- Short strut that holds a conveyor's discharge frame off its round column.
- Datum: belt centreline, and the point where the belt leaves the spiral. The column's axis is 650 mm to the side, level with that point.
- Column end: a rolled steel saddle, 306.35 mm outside radius and 264 mm high. The strut meets it at mid-height, centred 105 mm downstream of the datum point. The saddle's nearest slots, 11 mm wide, lie 48 mm above and below mid-height. The upstream two end 19 mm downstream of the datum point; their M10 screws are level with that point and have flanges 22.3 mm across.
- Frame end: a flat plate parallel to the belt, its face 249.5 mm from the centreline. It is 274 mm wide, and 43 mm high above the strut's centre, 60 below. M10 screw tips stand out of it 121 mm either side of centre.
- Loads on the belt's centreline: 2.5 kN of chain pull along the belt (165 N m / 66.7 mm), and an estimated 2.2 kN down if nothing else carries the frame.
- Permanent joint at both ends; 400 a year.

Two forces act some 400 mm out from the column, one along the belt and one down, and the frame also tries to twist the strut. A closed tube suits all three. I use 203.2 x 76.2 x 4.76 mm tube in S235, sawn to length, with the wide side along the belt.

At the far end of the saddle joint the lever is 424 mm. The chain's pull gives 1.05 kN m over a section modulus of 121 cm³, or 9 N/mm². The weight gives 0.93 kN m over 69 cm³, or 13. Together that is about 22 N/mm² in bending, far below yield.

The frame end is square. The column end is coped to 306.35 mm radius, so all four walls touch the saddle and can be welded to it, but not right round. At the two upstream corners the flanges of the saddle's screws pass only 2.6 mm from the tube, and the slots 4.4 mm. The weld must stay off those corners, and start 20 mm in from the upstream side along the top and bottom walls. Bending then puts at most about 40 N/mm² in a 4 mm fillet, which is still low. Because the strut is centred 105 mm off the column's axis, one side is 94 mm long and the other 174.

The width leaves about 14 mm between the tube and the screw tips on either side.

CAD program (CadQuery, mm):

```python
"""Saddle box, the strut between frame and saddle.

The origin is the middle of its frame end, 249.53 mm from the belt's centreline and 105 mm downstream of the datum point.
X points to the column, Y downstream, Z up.
"""

import cadquery as cq

PLATE = 4.76
PLATE_6 = 6.35
PLATE_10 = 9.53
BELT_R = 650
COLUMN_R = 300
FRAME_X = 240
BOX_W = 203.2
BOX_H = 76.2
BOX_Y = 105


def box_tube(width, height, wall, length):
    outer = cq.Workplane("YZ").rect(width, height).extrude(length).edges("|X").fillet(2 * wall)
    inner = (
        cq.Workplane("YZ")
        .rect(width - 2 * wall, height - 2 * wall)
        .extrude(length)
        .edges("|X")
        .fillet(wall)
    )
    return outer.cut(inner)


column = (
    cq.Workplane("XY")
    .center(BELT_R - FRAME_X - PLATE_10, -BOX_Y)
    .circle(COLUMN_R + PLATE_6)
    .extrude(BOX_H, both=True)
)

result = box_tube(BOX_W, BOX_H, PLATE, COLUMN_R).cut(column)
```
